Closing the front of a rotary vane pump's 68 mm iron bore, this plate carries one rotor bearing and brings oil and air into the stage. From the bore's centre on the joint face, seen from outside (mm): a 26×16 needle bearing at 0, −5 takes 290 N and starts 2 deep; the 57.9 rotor and 4 mm vanes run against the face, their slots reaching in to 11 from the shaft's axis; a 72×2 O-ring seals; M6 bolts sit at 85, 157, 265 and 335° and 8 mm pins at 200 and 300° on radius 45. Hollow M10×1 bolts reach 8 deep: oil feed for the vane roots at 23, −5, seat height 29; ballast air at −14.3, 11.7 and returned oil at 34.8, 31.6, both at height 24, both bound for the closed cell near −31, 1. It runs at 85 °C; make 1,500 yearly.

Rotor and vanes rub on this face and the plate must grow with the cylinder, so it is cast iron too: sand cast, machined and ground.

The plate is 11.5 mm thick, faced to 10 mm under its bolts, with a 23 mm hub that closes the bearing's seat from outside. A recess 36 mm across and 2 mm deep round the bearing links the three vane roots. A short slot brings it oil from the feed port, which the rotor covers.

Air and returned oil share one 9 mm gallery, drilled from the edge under a cast rib and plugged. One long hole thus reaches both ports. It opens into the closed cell through a 4 mm hole. That is as wide as a vane, so a passing vane covers it and it does not join two cells. The hole lies wholly between rotor and bore, 1.1 mm clear of the rotor.

Each port has its own boss, with a flat face about 20 mm across for the pipe's eye.

The model, in FreeCAD:

```python
"""Outer end plate."""

from math import atan2, cos, degrees, radians, sin, sqrt, tan

import FreeCAD as App
import Part
from FreeCAD import Vector

UP = Vector(0, 0, 1)
M10_FINE = (10, 1, 9, 10, 12)  # d, pitch, core, thread, depth
STOCK = 1.5
GROOVE_W = 3
GROOVE_DEPTH = 1.5
ECCENTRIC = 5
VANE_T = 4
ROOT_RING_D, ROOT_RING_DEPTH = 36, 2  # passes oil from one vane's root to the next
SHAFT = Vector(0, -ECCENTRIC, 0)
BARREL_R, LUG_CIRCLE_R, LUG_R, PLATE_RING = 43, 45, 7.5, 72
TIE_ANGLES, DOWEL_ANGLES = (85, 157, 265, 335), (200, 300)


def polar(radius, angle):
    return Vector(radius * cos(radians(angle)), radius * sin(radians(angle)), 0)


TIES, DOWELS = [[polar(LUG_CIRCLE_R, a) for a in angles] for angles in (TIE_ANGLES, DOWEL_ANGLES)]
DOWEL_SEAT = 8.02
PLATE_T, HUB_D, HUB_H, PORT_BOSS_H, FEED_BOSS_H = 10, 38, 23, 24, 29
FEED_AT, FEED_WAY = Vector(23, -ECCENTRIC, 0), 3
INJECT_AT, INJECT_D = Vector(-31.5, 1, 0), VANE_T  # as wide as a vane covers; opens about 10 degrees after the pump's inlet has shut
GALLERY_AT, GALLERY_ANGLE, GALLERY_Z, GALLERY_MOUTH, RIB_H = Vector(-31, 5, 0), 22, 11.5, -14, 20
GALLERY_TAP, BALLAST_S, RETURN_S = (10, 1, 9, 10, 89), 18, 71
BALLAST_AT, RETURN_AT, MOUTH_AT = [GALLERY_AT + polar(s, GALLERY_ANGLE) for s in (BALLAST_S, RETURN_S, GALLERY_MOUTH)]
RIB_END = GALLERY_AT + polar(-8, GALLERY_ANGLE)
BEARING_D = 26
BEARING_DEPTH = 18.5
BEARING_LEAD = 0.8
PRESS = 0.02
PORTS = [(BALLAST_AT, PORT_BOSS_H), (RETURN_AT, PORT_BOSS_H), (FEED_AT, FEED_BOSS_H)]  # on the outer plate


def heading(v):
    return degrees(atan2(v.y, v.x))


def hole(d, depth, at):
    return Part.makeCylinder(d / 2, depth, at)


def through(d, at):
    return Part.makeCylinder(d / 2, FEED_BOSS_H + 10, at - UP * 5)


def tapped(tap, spot_d, place):
    """Spot face, thread and core hole, drilled along z of the placement."""
    d, pitch, core, thread, depth = tap
    tools = [
        Part.makeCylinder(spot_d / 2, 10, Vector(0, 0, -10)),
        Part.makeCylinder(d / 2, thread),
        Part.makeCylinder(core / 2, depth),
    ]
    return [tool.transformed(place.toMatrix()) for tool in tools]


def make_ring(inside, outside, height):
    return Part.makeCylinder(outside / 2, height).cut(Part.makeCylinder(inside / 2, height))


def tapered(arcs, z, height, taper):
    """Drafted solid on a smooth outline of arcs, joined by straight sides where they lie apart.

    An arc is (centre, radius, angle of its first outward normal, turn); hollow arcs
    have a negative radius and turn.
    """
    levels = ((z, 0), (z + height, height * tan(radians(taper))))

    def points(arc, part):
        centre, radius, start, turn = arc
        return [centre + polar(radius - inset, start + part * turn) + UP * h for h, inset in levels]

    faces = []
    rims = ([], [])
    for arc, following in zip(arcs, arcs[1:] + arcs[:1]):
        first, middle, last = [points(arc, part) for part in (0, 0.5, 1)]
        side = Part.makeLine(*(first if arc[3] > 0 else last))
        faces.append(side.revolve(arc[0], UP, abs(arc[3])))
        for rim, a, b, c in zip(rims, first, middle, last):
            rim.append(Part.Arc(a, b, c).toShape())
        onward = points(following, 0)
        if (onward[0] - last[0]).Length > 1e-5:
            faces.append(Part.Face(Part.makePolygon([last[0], onward[0], onward[1], last[1], last[0]])))
            for rim, a, b in zip(rims, last, onward):
                rim.append(Part.makeLine(a, b))
    faces += [Part.Face(Part.Wire(rim)) for rim in rims]
    shell = Part.makeShell(faces)
    shell.sewShape()
    return Part.makeSolid(shell)


def plate_outline(slot_r, corner_r):
    """Barrel, lugs and gallery slot, with the inside corners rounded."""
    barrel = (Vector(0, 0, 0), BARREL_R)
    tie_85, tie_157, tie_265, tie_335 = [(p, LUG_R) for p in TIES]
    dowel_200, dowel_300 = [(p, LUG_R) for p in DOWELS]
    near, far = (RIB_END, slot_r), (RETURN_AT, slot_r)
    # anticlockwise round the plate
    walk = [tie_335, barrel, far, barrel, tie_85, barrel, tie_157, near,
            dowel_200, barrel, tie_265, barrel, dowel_300, barrel]

    # the slot's straight side meets the barrel: point on the slot's axis abreast of that corner
    along, across = polar(1, GALLERY_ANGLE), polar(1, GALLERY_ANGLE + 90)
    axis = GALLERY_AT.dot(across)
    abreast = along * sqrt((BARREL_R + corner_r) ** 2 - (axis + slot_r + corner_r) ** 2) + across * axis

    corners = []
    for i, (c1, r1) in enumerate(walk):
        c2, r2 = walk[(i + 1) % len(walk)]
        if i == 2:
            c1 = abreast
        r1, r2 = r1 + corner_r, r2 + corner_r
        gap = (c2 - c1).Length
        way = (c2 - c1) * (1 / gap)
        reach = (r1 ** 2 - r2 ** 2 + gap ** 2) / (2 * gap)
        centre = c1 + way * reach + Vector(way.y, -way.x, 0) * sqrt(r1 ** 2 - reach ** 2)
        corners.append((centre, heading(centre - c1), heading(centre - c2)))

    arcs = []
    for i, (centre, radius) in enumerate(walk):
        start = corners[i - 1][2]
        corner, leave, arrive = corners[i]
        arcs.append((centre, radius, start, (leave - start) % 360))
        arcs.append((corner, -corner_r, leave, -((leave - arrive) % 360)))
    return arcs


def boss(radius, height, taper, at):
    return Part.makeCone(radius, radius - height * tan(radians(taper)), height, at + UP * PLATE_T)


def round_top(shape, z, radius):
    return shape.makeFillet(radius, [e for e in shape.Edges if e.CenterOfMass.z > z - 0.01])


def outer_plate_blank():
    plate = tapered(plate_outline(11.5, 2), -STOCK, PLATE_T + 2 * STOCK, 2)
    # rib round the gallery
    rib = tapered([(RETURN_AT, 10, GALLERY_ANGLE - 90, 180), (RIB_END, 10, GALLERY_ANGLE + 90, 180)],
                  PLATE_T, RIB_H - PLATE_T, 4)
    rib = round_top(rib, RIB_H, 2)
    hub = round_top(boss(HUB_D / 2 + 1, HUB_H - PLATE_T, 4, SHAFT), HUB_H, 3)
    parts = [rib, hub]
    parts += [boss(10.5, PORT_BOSS_H + STOCK - PLATE_T, 2, at) for at in (BALLAST_AT, RETURN_AT)]
    parts.append(boss(11, FEED_BOSS_H + STOCK - PLATE_T, 2, FEED_AT))
    for part in parts:
        plate = plate.fuse(part)
    return plate.removeSplitter()


plate = outer_plate_blank()
cuts = [Part.makeBox(140, 140, 10, Vector(-70, -70, -10))]
cuts.append(make_ring(PLATE_RING, PLATE_RING + 2 * GROOVE_W, GROOVE_DEPTH))

bearing_r = (BEARING_D - PRESS) / 2
cuts.append(hole(BEARING_D - PRESS, BEARING_DEPTH, SHAFT))
cuts.append(hole(ROOT_RING_D, ROOT_RING_DEPTH, SHAFT))
cuts.append(Part.makeCone(bearing_r + BEARING_LEAD * tan(radians(30)), bearing_r, BEARING_LEAD,
                          SHAFT + UP * ROOT_RING_DEPTH))

cuts += [through(DOWEL_SEAT, at) for at in DOWELS]
cuts.append(hole(INJECT_D, GALLERY_Z, INJECT_AT))  # ballast air and returned oil enter a closed cell

# oil slot to the ring under the vane roots
cuts.append(Part.makeBox(6, GROOVE_W, GROOVE_DEPTH, FEED_AT - Vector(6, GROOVE_W / 2, 0)))

for at in TIES:
    cuts.append(hole(16, 10, at + UP * PLATE_T))
    cuts.append(through(6.6, at))

for at, height in PORTS:
    cuts += tapped(M10_FINE, 24, App.Placement(at + UP * height, App.Rotation(Vector(0, 1, 0), 180)))
cuts.append(through(FEED_WAY, FEED_AT))

mouth = App.Placement(MOUTH_AT + UP * GALLERY_Z,
                      App.Rotation(UP, GALLERY_ANGLE) * App.Rotation(Vector(0, 1, 0), 90))
cuts += tapped(GALLERY_TAP, 14, mouth)

for tool in cuts:
    plate = plate.cut(tool)

result = plate.removeSplitter()
Part.show(result)
```
